- Fixes an upright column, which carries a touch screen, to the deck of an instrument.
- Datum: deck top z = 0, x from the middle, y = 0 at the column's front face, with forward negative.
- Column: aluminium, 70 wide and 12 thick, standing on the deck behind the foot. It can be drilled to suit in its lowest 40 mm.
- Under the 1.2 mm deck is a 15 mm aluminium plate with M5 threads at x ±25, y −7.
- In front, within the column's width, other parts begin at y −26.5.
- Load: someone pushes or pulls the screen with 50 N, 370 mm above the deck.
- Fasteners must be reached from above and from behind.
- Solvent drips; the foot is in plain sight.
- 150 a year.

A push of 50 N at 370 mm makes 18.5 N·m at the deck. A block of 6061-T6 passes this on without the flex of a bent angle: 70 mm wide like the column, 14 mm deep and 33 mm high.

Two M5 screws go down through it and the deck into the plate. Pulled forward, the foot tips about its front edge, 7 mm from the screws: 18,500 / 7 / 2 = 1.3 kN a screw, which an M5 holds. Counterbores sink the heads.

Two M6 threads at x ±12 take screws from behind the column. I put them at z 17, about half height. Pulled forward, the column levers over the foot's top edge, 16 mm above the screws; pushed back, it levers against the foot's lower edge, 17 mm below. Either way each M6 sees about 0.5 kN.

The block is milled in three setups and powder-coated, with the threads masked.

The part in OpenSCAD (millimetres):

```openscad
// Column foot. It stands on z = 0; y = 0 is the middle of its depth, 7 in front of the column's front face.

$fn = 96;

COLUMN_W = 70;
SHOE_T = 14;
SHOE_H = 33;
SHOE_BOLT_X = 25;
COLUMN_BOLT_X = 12;
COLUMN_BOLT_Z = 17;
M5_CBORE = [9, 5.5];  // diameter, depth
M5_CLEAR = 5.5;
M6 = 6;
SIDES = [1, -1];
eps = 0.01;

// A counterbored M5 clearance hole, down from the top of the shoe.
module shoe_bolt_hole() {
    translate([0, 0, -eps])
        cylinder(d = M5_CLEAR, h = SHOE_H + 2 * eps);
    translate([0, 0, SHOE_H - M5_CBORE[1]])
        cylinder(d = M5_CBORE[0], h = M5_CBORE[1] + eps);
}

// An M6 hole through the depth of the shoe.
module column_bolt_hole() {
    rotate([90, 0, 0])
        cylinder(d = M6, h = SHOE_T + 2 * eps, center = true);
}

difference() {
    translate([-COLUMN_W / 2, -SHOE_T / 2, 0])
        cube([COLUMN_W, SHOE_T, SHOE_H]);

    for (s = SIDES) {
        translate([s * SHOE_BOLT_X, 0, 0])
            shoe_bolt_hole();
        translate([s * COLUMN_BOLT_X, 0, COLUMN_BOLT_Z])
            column_bolt_hole();
    }
}
```
